A vertical ram hangs on air pressure, and the reaction goes through a 3 mm wire to this arm at the top of the carriage. Datum: ram axis, arm underside z 0, y to the back.

The arm stands on a 25 mm square post centred on (-8.5, 87), with M5 threads at y 81 and 93 and 3 mm dowels at x -17 and 0. The wire pulls down with 65 N, through a loose disc 18 mm across and 4 mm thick that must float 2 mm each way. At its upper stop the ram hits the underside at (0, 22) with about 750 N. An 8 mm rod at (30, 75) needs 2 mm of freedom all round. The arm also holds two covers: one with inner sides at x ±71 (y -16) to ±72 (y 4), M3 screws at y -6; the other at x ±73.5, y 18 to 38, M4 screws at y 26; all these screws are at z 6. With the ram at its top, three lines loop up past the arm and must not touch it: a 4 mm hose from (-43, 43) over to (-40, 112), a 3 mm lead from (-47, 47) to (-44.5, 116) and a 3 mm hose from (43, 101) to (-12, 114). 300 a year.

The arm reaches 74.5 mm from the post to the wire, and its edges have to fit two covers and clear the three lines behind it. That is a flat outline with accurate holes, so it is milled from 12 mm 6061.

At the post's front face the section is about 57 mm wide after the rod's hole. The wire's 65 N gives 3.5 MPa there, and the ram's 750 N, 52.5 mm out, gives 29 MPa. The 12 mm also takes M3 and M4 threads in the edges, which follow the insides of both covers.

The disc lies in a pocket 22 mm wide and 6 mm deep, so it floats 2 mm each way. Below it an 8 mm hole clears the wire through that whole range. The rod's hole is 12 mm, and the sloping edge beside it leaves nearly 6 mm of metal. Two reamed 3.03 mm holes fit the dowels and bring the arm back to its place after service.

The model, in CadQuery:

```python
"""Anchor arm."""

from math import cos, radians, sin, tan
import cadquery as cq

SIDES = (-1, 1)
PITCH = {2: 0.4, 3: 0.5, 4: 0.7, 5: 0.8, 6: 1, 8: 1.25, 10: 1.5, 12: 1.75}
CLEARANCE = {3: 3.4, 4: 4.5, 5: 5.5, 6: 6.6, 8: 9}
POINT = 59  # half the angle of a drill's point
FORM_DRAFT = 3
SHEET = 1.5
SHELL = 3


def slope(angle):
    return tan(radians(angle))


RAM_AHEAD = 90
PAD_WALL = 14
ROD_D = 8
Z_ROD_GUIDE = ROD_D + 4
CLAMP_W = 40
CLAMP_ROD_Z = 10
TONGUE = (8, 20, 95)  # the cap's tongue's sides and end
Z_ROD = (TONGUE[1] + CLAMP_ROD_Z, TONGUE[2] - CLAMP_W / 2)
FACE_Y = RAM_AHEAD - PAD_WALL
COVER_HALF = 75
COVER_RIM = 4


def under_cover(y):
    """Half the width inside the ram cover."""
    return COVER_HALF - SHELL - 0.02 - (COVER_RIM - y) * slope(FORM_DRAFT)


POST_W, POST_X, ANCHOR_T = 25, -8.5, 12
POST_SINK = 1.5
POST_Y = FACE_Y - POST_SINK
ANCHOR_MOUNT = [(POST_X, POST_Y + POST_W / 2 + 6 * s) for s in SIDES]
ANCHOR_DOWELS = [(POST_X + 8.5 * s, POST_Y + POST_W / 2) for s in SIDES]
ANCHOR_OUTLINE = [(-under_cover(-16), -16, 3), (under_cover(-16), -16, 3), (under_cover(COVER_RIM), COVER_RIM), (COVER_HALF - SHEET, 18), (COVER_HALF - SHEET, 38, 6),
                  (26, POST_Y + POST_W, 8), (-24, POST_Y + POST_W, 3), (-24, 38, 12), (SHEET - COVER_HALF, 38, 3), (SHEET - COVER_HALF, 18), (-under_cover(COVER_RIM), COVER_RIM)]


def tapped_hole(at, along, d, depth):
    """The thread and its core drilling, to be cut from at in the horizontal direction along."""
    r = d / 2
    core = r - PITCH[d] / 2
    drilled = depth + 3 * PITCH[d]
    points = [(-1, 0), (-1, r), (depth, r), (depth, core), (drilled, core), (drilled + core / slope(POINT), 0)]
    plane = cq.Plane(origin=at, xDir=along, normal=(0, 0, 1))
    return cq.Workplane(plane).polyline(points).close().revolve(360, (0, 0), (1, 0))


arm = cq.Workplane("XY").polyline([c[:2] for c in ANCHOR_OUTLINE]).close().extrude(ANCHOR_T)
for corner in ANCHOR_OUTLINE:
    if len(corner) > 2:
        x, y, radius = corner
        arm = arm.edges(cq.selectors.NearestToPointSelector((x, y, ANCHOR_T / 2))).fillet(radius)

arm = (
    arm.faces(">Z").workplane(origin=(0, 0, ANCHOR_T))
    .pushPoints([(0, 0)]).cboreHole(8, 22, 6)
    .pushPoints([Z_ROD]).hole(Z_ROD_GUIDE)
    .pushPoints(ANCHOR_DOWELS).hole(3.03)
    .pushPoints(ANCHOR_MOUNT).hole(CLEARANCE[5])
)

lean = radians(FORM_DRAFT)
for s in SIDES:
    # square to the cover's drafted side
    arm = arm.cut(tapped_hole((s * under_cover(-6), -6, ANCHOR_T / 2), (-s * cos(lean), sin(lean), 0), 3, 8))
    # for the hood
    arm = arm.cut(tapped_hole((s * (COVER_HALF - SHEET), 26, ANCHOR_T / 2), (-s, 0, 0), 4, 8))

result = arm
```
